Inside a powered hip joint, one plate carries bearing, gears, motor and electronics. Datum: hip axis and the plate's inboard face (z 0). u runs rearward, 39° upward; v is square to it, upward; mm.

- Bearing 40×51×5 from z 1; only its outer ring may touch. A 44 hub turns through.
- Gear and motor: six M2.5 screws from inboard, 60 circle, first at 30° from u.
- Bracket inboard: M3 at 29/±26.5, 70/−14, 95/5.5; dowels 3 at 22/30, 19/−30.5.
- Circuit board at z 7.5: M2 at −32/0, 38/±20. Its power chip, at 55.5/0, cools through a 10×12×1 pad; sockets either side are plugged from inboard.
- Cover at z 6.7: 2.2 screws at −17.9/±31, 87/12.2, 62/−19.4. Its outline is R40, tapering to the tail.
- Key board 40×13, inside the upper flank, down to z 2.5.
- The output arm, 24 wide, swings beneath from 30° rearward of straight down to 145° forward, rising to z 2.2 at radius 40.
- A 3.2 harness comes in from inboard at the tail's edge, 47 above the hip axis, and rises to the circuit board's rear socket.
- 12 Nm at peak; 12.5 W of heat while the rated 4 Nm is held. Yearly: 1,500.

Heat and a true bearing seat decide this part. 6061-T6 conducts well and holds a bored seat, and at 1,500 a year it is milled from plate in two set-ups, without a casting tool.

The body is 6.7 mm thick, with three posts up to the circuit board. The seat is 51.014 mm across. Its shoulder touches only the outermost 1.5 mm of the bearing; inside that, the floor drops 0.3 mm and ends in a lip bored to 44.6 mm. The 0.3 mm gap round the hub makes a labyrinth against dirt.

Six screws on a 30 mm radius share the torque: 12/0.03/6 = 67 N each. Their heads are countersunk, flush with the inboard face.

In the tail, a pocket leaves a bar 11 mm wide and 3 mm thick under the power chip, with a window on each side for the plugs. Beyond 33.5 mm radius the swing's path is milled to 2.2 mm of metal, which clears the rising arm. A recess at the upper flank takes the key board.

CAD program (build123d, mm):

```python
"""Left pod base.

From the hip axis x runs rearward, y upward and z outboard; the inboard face, the brief's z 0, lies at z -7.5.
The pod's frame is this x and y, the drive's frame the brief's u and v. The knuckle is the output arm, the driver board the circuit board.
"""

import math
from build123d import *

HIP_RANGE = (-30, 145)
POD_R, TAIL, FLARE = 40, 39, 74
TAIL_SLANT, TAIL_END = -9, 65.3
DECK = -0.8
RIM = -3
BASE_IN = -7.5
POST_D = 4.4
WELL = -3.8
SLOT_R = 33.5
LABYRINTH = 0.3
COOLING_BAR = (50, 61)
BUFFER_PROUD = 1
COVER_SCREWS = [(-17.9, 31), (-17.9, -31), (87, 12.2), (62, -19.4)]
BRACKET_SCREWS = [(29, 26.5), (29, -26.5), (70, -14), (95, 5.5)]
BRACKET_DOWELS = [(22, 30), (19, -30.5)]
BOARD_SCREWS = [(-32, 0), (38, 20), (38, -20)]
KEY_AT = 55
KEY_Z = 1.5
KEY_L = 37
KEY_W = 10
KEY_FLANGE = 1.7
KEY_BOARD_AT = 5.4
KEY_BOARD = (40, 13, 1)
OUTPUT_BEARING, OUTPUT_Z = (40, 51, 5), -6.5
LOBE_AT = 30
OUTPUT_FITS = (OUTPUT_BEARING[0] - 0.014, OUTPUT_BEARING[1] + 0.014)  # g5 and H7: both rings of the thin bearing are clamped, not pressed
LEAD_IN = 0.3
PRESS = 0.02
HUB_R = 22
NECK_W = 24
ARM_Z = 47


def sin(degrees):
    return math.sin(math.radians(degrees))


def cos(degrees):
    return math.cos(math.radians(degrees))


def tan(degrees):
    return math.tan(math.radians(degrees))


def polar(r, angle):
    return r * cos(angle), r * sin(angle)


def circle_of(r, count, first=0):
    return [polar(r, first + 360 * k / count) for k in range(count)]


def along_tail(points):
    """Points of the drive's frame, in the pod's."""
    return [(x * cos(TAIL) - y * sin(TAIL), x * sin(TAIL) + y * cos(TAIL)) for x, y in points]


def meet(a, b):
    """Where two lines cross; each is given by the angle of its normal and its distance."""
    across = sin(b[0] - a[0])
    return (a[1] * sin(b[0]) - b[1] * sin(a[0])) / across, (b[1] * cos(a[0]) - a[1] * cos(b[0])) / across


def outline(corners):
    """A face through corners (x, y) or (x, y, radius)."""
    points, ends = [Vector(*c[:2]) for c in corners], []
    for k, (p, corner) in enumerate(zip(points, corners)):
        if len(corner) < 3 or not corner[2]:
            ends.append((p,))
            continue
        u, v = (points[k - 1] - p).normalized(), (points[(k + 1) % len(points)] - p).normalized()
        half, r = math.acos(u.dot(v)) / 2, corner[2]
        ends.append((p + u * (r / math.tan(half)), p + (u + v).normalized() * (r / math.sin(half) - r), p + v * (r / math.tan(half))))
    edges = []
    for here, after in zip(ends, ends[1:] + ends[:1]):
        if len(here) == 3:
            edges.append(Edge.make_three_point_arc(*here))
        if (after[0] - here[-1]).length > 1e-5:
            edges.append(Edge.make_line(here[-1], after[0]))
    face = Face(Wire(edges))
    return face if face.normal_at().Z > 0 else -face


def box(width, height, r=0, at=(0, 0)):
    return [(at[0] + i * width / 2, at[1] + j * height / 2, r) for i, j in ((-1, -1), (1, -1), (1, 1), (-1, 1))]


def span(x0, x1, y0, y1, r=0):
    return box(x1 - x0, y1 - y0, r, ((x0 + x1) / 2, (y0 + y1) / 2))


def prism(section, z0, z1, on=Plane.XY):
    face = outline(section) if isinstance(section, list) else section
    return Solid.extrude(on.offset(z0) * face, on.z_dir * (z1 - z0))


def turned(profile):
    """A solid of revolution about z, from (radius, z) points."""
    return Solid.revolve(Plane.XZ * outline(profile), 360, Axis.Z)


def pin(d, z0, z1, draft=0.0):
    return turned([(0, z0), (d / 2, z0), (d / 2 - abs(z1 - z0) * tan(draft), z1), (0, z1)])


def sunk(d, face, through):
    """A clearance hole from z = face up to z = through, with the 90 degree seat of an ISO 10642 head."""
    head, hole = 2.24 * d + 0.1, d + 0.3
    return turned([(0, face), (head / 2, face), (hole / 2, face + (head - hole) / 2), (hole / 2, through), (0, through)])


def eased(d, z0, z1, mouth=LEAD_IN):
    """A hole from z0 to z1 with a lead-in at z1."""
    r, back = d / 2, math.copysign(mouth, z0 - z1)
    return turned([(0, z0), (r, z0), (r, z1 + back), (r + mouth, z1), (0, z1)])


def handed(part, side, about=Plane.XZ):
    with BuildPart() as hand:
        add(part if side > 0 else part.mirror(about))
    return hand.part


TOP_EDGE = TAIL + FLARE - 90
KEY_EDGE = Rot(0, 0, TOP_EDGE) * Pos(KEY_AT, POD_R)
STOP_LINES = [(180 - HIP_RANGE[1], NECK_W / 2 + BUFFER_PROUD), (-HIP_RANGE[0], NECK_W / 2 + BUFFER_PROUD)]


def teardrop(by=0.0, corner=2.0):
    r, end = POD_R - by, (TAIL_SLANT, TAIL_END - by)
    low, top, nose = (TAIL - FLARE, r), (TAIL + FLARE, r), (TAIL + 180, r)
    return [(*meet(low, end), corner), (*meet(end, top), corner), (*meet(top, nose), r), (*meet(nose, low), r)]


def slot_side(by=0.0):
    """All on the output arm's side of two lines, each 1 mm clear of its flank at one end of the swing."""
    up, down = ((a, d + by) for a, d in STOP_LINES)
    return [meet(down, (-60, 70)), meet(up, down), meet(up, (125, 70)), polar(110, 170), polar(110, 255)]


def key_pocket(more=0.0):
    half = KEY_BOARD[0] / 2 + 1.2 + more
    return KEY_EDGE * outline(span(-half, half, -KEY_BOARD_AT - KEY_BOARD[2] - 0.1 - more, -KEY_FLANGE + more, 1.1 + more))


def base_wells():
    """The pocket in the base's tail, and the two windows beside the cooling bar through which the driver board's lower sockets are plugged."""
    near, far = COOLING_BAR
    front = [(43, 14, 2.5), (32.5, 14, 2.5), (32.5, -14, 2.5), (42.5, -14, 2.5), (43, -25, 2.5)]
    rear = [(75, -10.3, 2.5), (77, -14, 1.6), (93, 0, 1.6), (82, 8.5, 2.5)]
    plans = (front + [(57, -21, 2.5), (58, -10.3, 2.5)] + rear + [(43.5, 19, 2.5)], front + [(near, -23, 2.5), (near, 17.2, 2.5), (43.5, 19, 2.5)], [(far, -10.3, 1.6), *rear, (far, 14.2, 1.6)])
    return [Rot(0, 0, TAIL) * outline(corners) for corners in plans]


def key_notch():
    return KEY_EDGE * outline(span(-KEY_L / 2 - 0.1, KEY_L / 2 + 0.1, -4.5, 4))


def knuckle_slot():
    with BuildSketch() as slot:
        add(outline(slot_side()))
        Circle(SLOT_R, mode=Mode.SUBTRACT)
        fillet([v for v in slot.vertices() if math.hypot(v.X, v.Y) < SLOT_R + 0.01 and v.X > -SLOT_R / 2 and abs(v.Y) > 1], 3.1)
    return slot.sketch


def harness_window():
    return outline(span(58, 82, ARM_Z - 7, ARM_Z + 7, 2.1))


side = 1

seat, (well, *windows) = OUTPUT_BEARING[1], base_wells()
with BuildPart() as base:
    add(prism(teardrop(0, 4.5), BASE_IN, DECK))
    add(prism(knuckle_slot().face(), BASE_IN, RIM), mode=Mode.SUBTRACT)
    # Bearing seat, the lip that makes a labyrinth with the knuckle's hub, well, windows and posts
    add(eased(OUTPUT_FITS[1], OUTPUT_Z, DECK), mode=Mode.SUBTRACT)
    add(pin(seat - 3, OUTPUT_Z - LABYRINTH, DECK), mode=Mode.SUBTRACT)
    add(pin(2 * (HUB_R + LABYRINTH), BASE_IN, DECK), mode=Mode.SUBTRACT)
    add(prism(well, BASE_IN, WELL), mode=Mode.SUBTRACT)
    add([prism(window, BASE_IN, DECK) for window in windows], mode=Mode.SUBTRACT)
    add(prism(harness_window(), BASE_IN, RIM + 0.5), mode=Mode.SUBTRACT)
    add(prism(key_pocket(), KEY_Z - KEY_BOARD[1] / 2, DECK), mode=Mode.SUBTRACT)
    add(prism(key_notch(), KEY_Z - KEY_W / 2 - 0.1, DECK), mode=Mode.SUBTRACT)
    with Locations(*along_tail(BOARD_SCREWS)):
        add(pin(POST_D, DECK, 0))
        add(pin(2, BASE_IN, 0), mode=Mode.SUBTRACT)
    with Locations(*along_tail(circle_of(LOBE_AT, 6, 30))):
        add(sunk(2.5, BASE_IN, DECK), mode=Mode.SUBTRACT)
    with Locations(*along_tail(COVER_SCREWS)):
        add(pin(2.5, BASE_IN, DECK), mode=Mode.SUBTRACT)
        add(pin(4.6, BASE_IN, RIM), mode=Mode.SUBTRACT)
    with Locations(*along_tail(BRACKET_SCREWS)):
        add(pin(3, BASE_IN, DECK), mode=Mode.SUBTRACT)
    with Locations(*along_tail(BRACKET_DOWELS)):
        add(eased(3 - PRESS, DECK, BASE_IN), mode=Mode.SUBTRACT)

result = handed(base.part, side)
```
